- Job: cover the avionics at a spraying drone's nose and keep liquid out.
- Datum: x = 0 on the centre plane, y = 0 at the aircraft's centre (nose negative), z = 0 on the deck.
- M3 threads wait at (±156, -141, 0), (±143, -226, 0) and (±66, -322, 60).
- The rim meets the body at z = 0, x = ±168 as far forward as y = -205. It then rises through (±115, -337, 60) to (0, -376, 77).
- Behind stands a tank that lifts straight out. Its upright front runs through (±170, -112), (±103, -172) and (0, -188).
- A lid on the deck stands 2.75 high within x = ±95.
- Inside, electronics reach z = 45 near (0, -260). The top one is a satellite receiver.
- A filler cap overhangs the rear edge; stay below z = 150.
- Sun, rain and spray mist.
- 300 a year.

The satellite receiver needs a cover that radio passes, and the sun calls for a plastic that weathers well. White ASA does both, and 300 a year justify a mould.

The shell is 2.5 mm thick, made of flat facets with edges rounded to 6 mm. It rises to a ridge about 140 mm above the deck, under the filler cap. The back wall follows the tank's front at a gap of 2 mm and leans 1°, so that it draws from the tool. Its lower edge steps over the lid and stops 2 mm above lid and deck, which leaves room for a squeezed sponge strip.

The rest of the rim needs a seal too. At the nose the joint falls inward by 24° (77 over 171), so rain that runs down the shell would seep in under a rim that lay bare on the body. The whole shell therefore stands 2 mm clear of deck and body, and only the screws' seats reach down to their threads. A 3 mm sponge strip is stuck under the rest of the rim, and the screws squeeze it to about 2 mm. This puts the ridge at 140 mm, still below 150. Cutting the rim back instead would not do: the shell is so flat at the nose that a 2 mm cut also draws its edge 2 mm inward, off most of the body's 3 mm edge.

The six screws sit in 8 mm wells that sink from the outer face to their seats, each with a 2.5 mm floor. The wells taper by 1° and open upward, so the tool needs no slides for them. But rain stands in them and would seep past bare screw heads, so each screw has a rubber sealing washer under its head, at most 7.5 mm across to lie flat in the well.

CAD program (build123d, mm):

```python
"""Canopy. Its back wall follows the tank's front and shuts the avionics bay. The brief's z = 0, the deck's top, lies at z = 643 here."""

import math
from functools import cache
from build123d import *

DECK = 3
RAIL_X = 156
RAIL_HIGH = 640
HEAD_DECK_TOP = RAIL_HIGH + DECK
NOSE_TIP, NOSE_CORNER, CHEEK_START = (0, -376, 720), (115, -337, 703), (168, -205, HEAD_DECK_TOP)
COVER_WALL, WELL_D = 2.5, 8
CANOPY_RIDGE, CANOPY_SHOULDER = (0, -195, 780), (98, -182, 759)
CANOPY_STANDOFF, CANOPY_GAP, CANOPY_BLEND = 60, 2, 6
SEAL_GAP = 2
SEAL_HALF = 163
CANOPY_SCREWS = [(RAIL_X, -141, HEAD_DECK_TOP), (143, -226, HEAD_DECK_TOP), (66, -322, HEAD_DECK_TOP + CANOPY_STANDOFF)]
LID_SIZE = (190, 148)
LID_T = 1.5
LID_GASKET = 1.5
LID_SQUEEZE = 0.25
LID_LOW = HEAD_DECK_TOP + LID_GASKET - LID_SQUEEZE
LID_TOP = LID_LOW + LID_T
TANK_HALF = 170
TANK_FRONT = [(TANK_HALF, -112), (103, -172), (0, -188)]
CLEAR = {3: 3.4, 4: 4.5, 5: 5.5, 6: 6.6}
LOW = (Align.CENTER, Align.CENTER, Align.MIN)
UP, DOWN, SIDES = (0, 0, 1), (0, 0, -1), (-1, 1)


def tan(a):
    return math.tan(math.radians(a))


def facing(at, way):
    """A place whose z axis points along way."""
    return Plane(origin=at, z_dir=way).location


def both(points):
    """The points and their images across the centre plane."""
    return [(s * p[0], *p[1:]) for p in points for s in SIDES]


def whole(half):
    """A closed outline from its right half."""
    return [*half, *((-x, y) for x, y in reversed(half) if x)]


def outline(points, plane=Plane.XY, r=0):
    """A polygon as a sketch, its corners rounded to r."""
    turn = sum(a[0] * b[1] - a[1] * b[0] for a, b in zip(points, [*points[1:], points[0]]))
    with BuildSketch(plane) as shape:
        Polygon(*(points if turn > 0 else points[::-1]), align=None)
        if r:
            fillet(shape.vertices(), r)
    return shape.sketch


def rods(points, way, d, length, mode=Mode.ADD):
    """Round bosses that start at the points and run along way."""
    with Locations(*(facing(p, way) for p in points)):
        Cylinder(d / 2, length, align=LOW, mode=mode)


def holes(points, way, d, depth):
    rods(points, way, d, depth, Mode.SUBTRACT)


def block(xs, ys, zs, mode=Mode.ADD):
    with Locations((sum(xs) / 2, sum(ys) / 2, sum(zs) / 2)):
        Box(abs(xs[1] - xs[0]), abs(ys[1] - ys[0]), abs(zs[1] - zs[0]), mode=mode)


def at_z(points, z):
    return [(p[0], p[1], z) for p in points]


def facet(a, b, c, inside):
    """The plane through three corners, as (point, normal away from inside)."""
    normal = (Vector(b) - Vector(a)).cross(Vector(c) - Vector(a)).normalized()
    return Vector(a), normal * math.copysign(1, normal.dot(Vector(a) - Vector(inside)))


def wall(a, b, lean, inside):
    """The plane through a and b that leans outward by lean as it rises."""
    along = Vector(b) - Vector(a)
    out = Vector(along.Y, -along.X, 0).normalized()
    out *= math.copysign(1, out.dot(Vector(a) - Vector(inside)))
    return facet(a, b, Vector(a) + out * tan(lean) + Vector(UP), inside)


def level(z, way):
    return Vector(0, 0, z), Vector(way)


def faceted(facets, inset=0):
    """The solid behind the facets and their images across the centre plane."""
    with BuildPart() as solid:
        block((-400, 400), (-600, 600), (200, 1000))
        for point, normal in facets:
            for s in SIDES if abs(normal.X) > 1e-6 else (1,):
                n = Vector(s * normal.X, normal.Y, normal.Z)
                split(bisect_by=Plane(origin=Vector(s * point.X, point.Y, point.Z) - n * inset, z_dir=n), keep=Keep.BOTTOM)
    return solid.part


IN_HEAD = (0, -230, 640)
HEAD_RIM = facet(CHEEK_START, NOSE_TIP, (-CHEEK_START[0], *CHEEK_START[1:]), (0, -300, 0))


def wells(seats, grow=0):
    """Screw wells that sink from a cover's face to the seats; grow gives their outside."""
    with BuildPart() as cones:
        for x, y, z in seats:
            with Locations((x, y, z + COVER_WALL - grow)):
                Cone(WELL_D / 2 + 0.7 * grow, WELL_D / 2 + 0.7 * grow + 100 * tan(1), 100, align=LOW)
    return cones.part


RAISED = Vector(0, 0, SEAL_GAP)  # lifts the shell and its rim off deck and body, for a squeezed sponge strip
CANOPY_FACETS = [(p + RAISED, n) for p, n in (
    facet(NOSE_TIP, NOSE_CORNER, CANOPY_RIDGE, IN_HEAD), facet(CHEEK_START, NOSE_CORNER, CANOPY_SHOULDER, IN_HEAD),
    wall(CHEEK_START, (CHEEK_START[0], 0, HEAD_DECK_TOP), -2, IN_HEAD))]


def round_tank(gap):
    """The tank's front, grown by gap and leaning for draft."""
    front = at_z(TANK_FRONT, HEAD_DECK_TOP)
    return faceted([wall(a, b, 1, (0, 0, 700)) for a, b in zip(front, front[1:])], -gap)


def seal_line(high, wide=0):
    """The right half of a line, (x, z), that runs so high over the deck and the lid."""
    step = LID_SIZE[0] / 2 + wide
    return [(SEAL_HALF, HEAD_DECK_TOP + high), (step, HEAD_DECK_TOP + high), (step, LID_TOP + high)]


@cache
def canopy_under():
    """All that lies under the canopy: below its rim and its back wall, and its inside less the wells."""
    p, n = HEAD_RIM[0] + RAISED, HEAD_RIM[1]
    with BuildPart() as under:
        add(faceted([*CANOPY_FACETS, level(600, DOWN), (Vector(0, -60, 0), Vector(0, 1, 0))], COVER_WALL))
        add(round_tank(CANOPY_GAP + COVER_WALL), mode=Mode.SUBTRACT)
        extrude(outline(whole([(SEAL_HALF, 560), *seal_line(SEAL_GAP, SEAL_GAP)]), Plane.XZ), amount=-CHEEK_START[1])
        extrude(outline([(0, 560), (0, p.Z), (p.Y, p.Z), (-600, p.Z - n.Y * (-600 - p.Y) / n.Z), (-600, 560)], Plane.YZ), amount=300, both=True)
        add(wells(both(CANOPY_SCREWS), COVER_WALL), mode=Mode.SUBTRACT)
    return under.part


with BuildPart() as canopy:
    add(faceted([*CANOPY_FACETS, level(600, DOWN), (Vector(0, -70, 0), Vector(0, 1, 0)), (Vector(0, -420, 0), Vector(0, -1, 0))], CANOPY_BLEND))
    offset(amount=CANOPY_BLEND, kind=Kind.ARC)
    block((-200, 200), (-90, 0), (500, 900), Mode.SUBTRACT)
    add(canopy_under(), mode=Mode.SUBTRACT)
    add(round_tank(CANOPY_GAP), mode=Mode.SUBTRACT)
    add(wells(both(CANOPY_SCREWS)), mode=Mode.SUBTRACT)
    holes(both(CANOPY_SCREWS), UP, CLEAR[3], COVER_WALL)  # each screw has a rubber sealing washer under its head

result = canopy.part
```
